- Grip the lower end of an open toothed belt that pulls a lifting carriage down; a clamp body presses the belt into this piece.
- Belt: AT10, 32 mm wide, pitch 10. Teeth 2.5 mm high, 5 mm wide at the tip and 7.3 at the root. One tooth bears 235 N.
- Datum: x down the belt from the clamp's upper end; z = 0 on the land between the teeth.
- Clamp body: 55 mm wide, with a shoulder at x = 15 that the belt's end must not touch. Its holes for M5 screws lie at x = 30 and 80, y = ±21.5; the screws reach 8 mm past the land.
- Behind the belt, a column's face is 12 mm from the land. At the bottom of travel, a fixed block stands at x = 102, and from x = 51.5 down an 8 mm plate doubles the column's face, with a gap 64 mm wide in line with the belt.
- Pull: up to 1,470 N.
- 40 needed yearly.

1,470 N at 235 N a tooth asks for 6.3 teeth, so the plate holds seven. It is 70 mm long, from x = 20 to 90. That leaves 5 mm before the shoulder for the belt's cut end, and 12 mm to the fixed block.

S235 flat is sawn, milled and blackened, 55 mm wide like the clamp. The thickness of 8 mm gives the M5 screws their full reach of thread and stays 4 mm off the column. At the bottom of travel the piece dips 4 mm into the gap of the doubling plate, with 4.5 mm free on each side.

The seven slots are 2.6 mm deep, 5 mm wide at the bottom and 8 mm at the mouth, so a tooth drops in without wedging on its root. Their ends are round, as a tapered cutter leaves them, and the straight part covers the belt's 32 mm. Slot centres fall at x = 25, 35 and so on, which puts each screw midway between two slots with about 0.9 mm of steel beside it. In line with a slot, the thread would break into it.

The part in CadQuery (millimetres):

```python
"""Lower toothed plate."""

import cadquery as cq

BELT_PITCH = 10
BELT_W = 32
TOOTH_TIP = 2.5
TOOTH_H = 2.5
CLAMP_W = 55
CLAMP_SCREW_Y = 21.5
TOOTHED_T = 8
SLOT_DEPTH = TOOTH_H + 0.1
SLOT_FLANK = 30
LOWER_CLAMP_L = 90
LOWER_TEETH = 7
LOWER_ROWS = (1, 6)
LOWER_TOOTHED_START = LOWER_CLAMP_L - LOWER_TEETH * BELT_PITCH
LOWER_CLAMP_SCREWS = [(LOWER_TOOTHED_START + k * BELT_PITCH, side * CLAMP_SCREW_Y)
                      for k in LOWER_ROWS for side in (-1, 1)]

start = LOWER_TOOTHED_START
teeth = LOWER_TEETH
screws = LOWER_CLAMP_SCREWS

slots = (
    cq.Workplane("XY", origin=(start + teeth * BELT_PITCH / 2, 0, -SLOT_DEPTH))
    .rarray(BELT_PITCH, 1, teeth, 1)
    .slot2D(BELT_W + 2 * TOOTH_TIP, 2 * TOOTH_TIP, 90)
    .extrude(SLOT_DEPTH, taper=-SLOT_FLANK)
)

plate = (
    cq.Workplane("XY", origin=(start, 0, -TOOTHED_T))
    .box(teeth * BELT_PITCH, CLAMP_W, TOOTHED_T, centered=(False, True, False))
    .cut(slots)
    .faces(">Z").workplane(origin=(0, 0, 0))
    .pushPoints(screws)
    .hole(5)
)

result = plate
```
